A servo that turns a robotic arm about a vertical axis hangs under a beam, and this piece joins the two; it carries only the servo's 126 g, but also its stall torque of 6 N m. Take the servo's axis and the beam's underside as datum, x forward along the beam: the beam has two slots 6.5 mm wide, 12.7 mm either side of the axis, with lips 2.2 mm thick that hold M6 nuts; the servo's case runs from x = −13 to 48, its back, 29 mm wide, lies 5.0 mm below the beam, and its lugs, 8.5 mm below the beam, hold M2.5 nuts at x = −8, 14 and 36, 17.3 mm to each side. A gusset ends at x = −25.2, the legs of a bracket stand 25.6 mm to each side, the case can reach 50 °C, and five pieces are needed a year.

The torque should not depend on screw friction, so the plate has two tongues, 6.2 mm wide and 53 mm long, that lie in the beam's slots. At stall each takes 3 N m, or about 60 N at its ends. They are 2 mm high and stay within the 2.2 mm lips.

The plate is 4.8 mm thick, which leaves 0.2 mm over the servo's back. Along both sides, feet reach 3.7 mm further down to the lugs. Four M2.5 screws go in from above before the plate is hung, with their heads sunk 3 mm deep. The two M6 screws sit at x = −19, where a key can reach them from below and their 10.5 mm heads just pass the servo's end.

Filament-printed PLA suits five a year and bears the 50 °C at this low load. The plate is printed on its edge, so that the layers run from the M6 screws to the servo.

The model, in build123d:

```python
"""Servo plate. Its tongues lie in the beam's slots and take the servo's torque. The beam's underside is at z = 304.8."""

from collections import namedtuple
from build123d import *

ADD = Mode.ADD
CUT = Mode.SUBTRACT
BOTH = (-1, 1)
HERE = Location()
Z = Vector(0, 0, 1)
CLEAR = {1.6: 1.8, 2: 2.4, 2.5: 2.9, 3: 3.4, 4: 4.5, 6: 6.6}  # ISO 273
BAR = 25.4
HALF = BAR / 2
UPRIGHT = 304.8
TOP = BAR + UPRIGHT
Servo = namedtuple("Servo", "long wide thick nose lug rows end_y horn circle screw face boss reach")
MX64 = Servo(61.1, 40.2, 41, 13, 17, (8, -14, -36), 11, 28, 22, 2.5, 23.5, 10, 32)
LUG_EDGE = 2.8
SERVO_PLATE = 4.8
J1_Z = TOP - BAR - SERVO_PLATE - 0.2 - MX64.thick / 2


def about(half):
    return -half, half


def facing(point, along):
    return Plane(point, z_dir=along).location


def block(xs, ys, zs, mode=ADD, at=HERE, radius=0):
    """A rectangular pad or pocket; radius rounds its corners about Z."""
    with BuildSketch(Plane(at).offset(min(zs))) as outline:
        with Locations((sum(xs) / 2, sum(ys) / 2)):
            size = abs(xs[1] - xs[0]), abs(ys[1] - ys[0])
            RectangleRounded(*size, radius) if radius else Rectangle(*size)
    extrude(outline.sketch, abs(zs[1] - zs[0]), mode=mode)


def boss(start, along, d, long, mode=ADD, at=HERE):
    with BuildSketch(Plane(at * facing(start, along))) as outline:
        Circle(d / 2)
    extrude(outline.sketch, long, mode=mode)


def bore(start, along, d, deep, at=HERE):
    boss(start, along, d, deep, CUT, at)


J1_LUGS = [(-x, side * (MX64.wide / 2 - LUG_EDGE)) for x in MX64.rows[::2] for side in BOTH]
PLATE_SCREW_X = -19

under, lug = TOP - BAR, J1_Z + MX64.lug
with BuildPart() as part:
    block((-25, 46), about(21), (under - SERVO_PLATE, under), radius=3)
    for side in BOTH:
        block((-12, 42), (side * 14.7, side * 21), (lug, under))
        block((-9, 44), (side * HALF - 3.1, side * HALF + 3.1), (under, under + 2), radius=1)
        bore((PLATE_SCREW_X, side * HALF, under), -Z, CLEAR[6], SERVO_PLATE)
    for x, y in J1_LUGS:
        bore((x, y, lug), Z, CLEAR[2.5], 10)
        bore((x, y, lug + 5.5), Z, 5, 10)

result = part.part
```
